A robot's harness rises through the hollow input shaft of its base reducer. The shaft spins at up to 3,800 rpm and would saw through the cables. We need a guard between them that turns with the reducer's slow output.

Heights count from the reducer's housing seat. The shaft has a 30 mm bore and runs from z = −34 to 43. The output's end face is at z = 45, with three M3 threads on a 46 mm circle. In its middle is a recess of 38.1 mm, 2 mm deep, above the end of the shaft.

The harness is 22 mm across and twists by up to 170° either way. A rubber bush, pressed into the guard's upper end, will hold it. The room above the output is 85 mm across. Build rate: 3,000 arms a year.

The space is tight: a 22 mm harness in a 30 mm bore. I split the 4 mm on each side into a 0.75 mm gap to the shaft, a 1.5 mm wall and 1.75 mm of room for the harness. That gives a tube of 28.5 mm outside and 25.5 inside.

It is long and thin, and a gap this small needs it straight and central. So tube and flange are turned from one bar of 6061-T6. A 38 mm spigot centres the tube in the output. It is 1.5 mm high and stays 0.5 mm off the spinning shaft.

The tube ends at z = −37, 3 mm beyond the shaft, so the cables can't touch the shaft's edge. The 54 mm flange is 3 mm thick and takes three M3 screws. A 1.5 mm chamfer at the upper mouth leads in the bush and spares the cables.

The part in OpenSCAD (millimetres):

```openscad
// S cable tube.

$fn = 96;

eps = 0.2;

// The hollow gear
output_z = 40;      // z of its output's face
output_pilot = 5;   // length of the pilot at the output
spigot = 38;        // diameter

// A guard that keeps the harness off a hollow gear's fast shaft.
d = 28.5;
bore = 25.5;
flange = 54;
flange_thick = 3;
screw_circle = 46;
screws = 3;
clearance = 3.4;    // M3
end = -37;
seat = output_z + output_pilot;
spigot_high = 1.5;
top = seat + flange_thick;

edge = 0.3;         // chamfer of the outer edges
mouth = 1.5;        // chamfer of the bore at the flange

module tube() {
    rotate_extrude()
        polygon([
            [bore / 2, end + edge],
            [bore / 2 + edge, end],
            [d / 2 - edge, end],
            [d / 2, end + edge],
            [d / 2, seat - spigot_high],
            [spigot / 2 - edge, seat - spigot_high],
            [spigot / 2, seat - spigot_high + edge],
            [spigot / 2, seat],
            [flange / 2, seat],
            [flange / 2, top - edge],
            [flange / 2 - edge, top],
            [bore / 2 + mouth, top],
            [bore / 2, top - mouth]
        ]);
}

module screw_holes() {
    for (k = [0 : screws - 1])
        rotate([0, 0, 180 / screws + 360 * k / screws])
            translate([screw_circle / 2, 0, seat - eps])
                cylinder(d = clearance, h = flange_thick + 2 * eps);
}

difference() {
    tube();
    screw_holes();
}
```
